Our drone lands on two level skid tubes, 16 mm outside diameter, and needs a soft foot on each end: four an aircraft, 2000 a year. The tubes are phenolic laminate, 416 mm long with a 1 mm wall.

Take the tube's axis and its cut end as datum. The foot has to stay on through rough landings and dragging, yet a depot should be able to pull it off and fit a new one by hand. The tube has no holes for it. A clamp halfway along the skid, 23 mm long, hangs 11.9 mm below the axis, and the feet should touch the ground before it does. The loaded aircraft weighs 93 N, so each foot carries about 23 N at rest. It is used outdoors in the dry, from 0 to 35 °C, on concrete, gravel and grass.

A stretchy cap holds itself on, so it needs no glue and no hole. Silicone stays soft over the whole temperature range, and compression moulding round a pin forms the blind bore in one step.

The bore is 15.2 mm for a 16 mm tube, so the rubber is stretched by 5 %. It grips 22 mm of the tube, and its mouth opens to 16.8 mm to start it by hand. The closed end is 4 mm thick and covers the tube's cut edge.

The outside is 40 mm across. That puts the ground 20 mm below the axis, so the feet touch about 8 mm before the clamp. The loaded aircraft uses up most of that. The middle of the foot is 188 mm out from the clamp, and the tube's second moment of area is 1331 mm⁴. Taking 7000 N/mm² for the laminate, 23 N bends the tube by 23 × 188³ / (3 × 7000 × 1331) = 5.5 mm, which leaves 20 − 11.9 − 5.5 = 2.6 mm for the rubber to give. A foot 26 mm across would be too small by more than 4 mm on the radius, and the clamp would come down on the ground. The wall under the tube, where it cushions, is 12.4 mm thick. A shallow groove runs round the outside, and the outer corners are rounded.

The model, in FreeCAD:

```python
"""Skid buffer."""

import math

import FreeCAD as App
import Part
from FreeCAD import Vector

SKID_D = 16
BUFFER_D = 40  # holds the clamp off the ground when the loaded tube bends
BUFFER_L = 26
BUFFER_END = 4
ROUND_R = 1

rim, bore, deep = BUFFER_D / 2, SKID_D / 2 - 0.4, BUFFER_L - BUFFER_END
points = [Vector(x, y, 0) for x, y in (
    (0, 0), (BUFFER_END, 0), (BUFFER_END, rim - 2.5), (1, rim), (-7, rim), (-8, rim - 1.5), (-10, rim - 1.5), (-11, rim), (3 - deep, rim),
    (-deep, rim - 2.5), (-deep, bore + 0.8), (0.8 - deep, bore), (0, bore))]

# Section with its outer corners rounded
edges = []
last = points[0]
for i in range(1, len(points)):
    p = points[i]
    if p.y > rim - 3:
        a = (points[i - 1] - p).normalize()
        b = (points[(i + 1) % len(points)] - p).normalize()
        half = a.getAngle(b) / 2
        start = p + a * (ROUND_R / math.tan(half))
        end = p + b * (ROUND_R / math.tan(half))
        middle = p + (a + b).normalize() * (ROUND_R / math.sin(half) - ROUND_R)
        edges.append(Part.LineSegment(last, start).toShape())
        edges.append(Part.Arc(start, middle, end).toShape())
        last = end
    else:
        edges.append(Part.LineSegment(last, p).toShape())
        last = p
edges.append(Part.LineSegment(last, points[0]).toShape())

section = Part.Face(Part.Wire(edges))
buffer = section.revolve(Vector(0, 0, 0), Vector(1, 0, 0), 360)

result = buffer
Part.show(result)
```
